A marking machine's head is raised by an upright hand-cranked screw inside a hollow column. This part steadies the screw's lower end and is the nut's lower stop.

Heights are from the base's top face, on the screw's axis:
- The screw ends in a plain 10 mm steel tail, from 56 down to 38 mm. Its 18 mm thread starts at 56 mm.
- The nut doesn't turn. Its flat collar, 29 mm outside and 18.1 mm inside, must be stopped at 54 mm.
- An M6 x 16 screw comes up through the base's 3.5 mm wall, on the axis.
- The column's chamber is 32 mm wide here.
- Cranked hard against the stop, the nut presses down with 5.6 kN.
- The screw turns slowly, by hand, and nobody can reach in to grease it.
- 150 a year.

The tail has to turn dry, so I choose acetal, turned from rod. One plain post does both jobs: 28 mm across, which leaves 2 mm to the chamber on each side, and 54 mm high, so that its top face is the stop.

The bore is 10.2 mm and 20 mm deep. The tail enters 16 mm, so its end never touches the floor and the post carries no thrust from the screw.

The nut's collar bears between its own 18.1 mm bore and the post's 1 mm chamfer, on a ring of 18.1 to 26 mm: 5,600 N / 274 mm² = 20 MPa, about a third of what acetal stands. From below, an M6 thread 16 mm deep takes the 12.5 mm of screw that passes the wall. Solid material remains between thread and bore.

CAD program (CadQuery, mm):

```python
"""Foot bearing. Steadies the screw's lower end, and is the nut's lower stop."""

import cadquery as cq

MODULE = 45
BEAM_Z = 8
BEAM_TOP = BEAM_Z + MODULE
SLOT_TOP = 493
Z_DOWN, Z_UP = 65, 235
TAIL_D = 10
TAIL_L = 18
NUT_COLLAR_H = 6
CARRIER_H = 80
CARRIER_Z = SLOT_TOP - Z_UP - CARRIER_H
FOOT_BEARING_D, FOOT_BEARING_CHAMFER = 28, 1
FOOT_BEARING_H = CARRIER_Z - NUT_COLLAR_H - Z_DOWN - BEAM_TOP
PITCH = {3: 0.5, 4: 0.7, 5: 0.8, 6: 1, 8: 1.25}
TAP_DRILL = {3: 2.5, 4: 3.3, 5: 4.2, 6: 5, 8: 6.8}
LEAD_IN = 0.4

FOOT_BEARING_BORE = (TAIL_D + 0.2, TAIL_L + 2)  # diameter, depth
FOOT_BEARING_THREAD = (6, 16)  # size, depth

bore_d, bore_depth = FOOT_BEARING_BORE
thread_d, thread_depth = FOOT_BEARING_THREAD
drilled = thread_depth + 2 * PITCH[thread_d]  # depth of the core hole under a blind thread

result = (
    cq.Workplane("XY")
    .circle(FOOT_BEARING_D / 2)
    .extrude(FOOT_BEARING_H)
    .edges("%CIRCLE")
    .chamfer(FOOT_BEARING_CHAMFER)
    # fitted bore for the screw's tail, with its lead-in
    .faces(">Z")
    .workplane()
    .hole(bore_d, bore_depth)
    .faces(">Z")
    .edges(cq.selectors.RadiusNthSelector(0))
    .chamfer(LEAD_IN)
    # blind thread from below, over its deeper core hole
    .faces("<Z")
    .workplane()
    .cboreHole(TAP_DRILL[thread_d], thread_d, thread_depth, drilled)
)
```
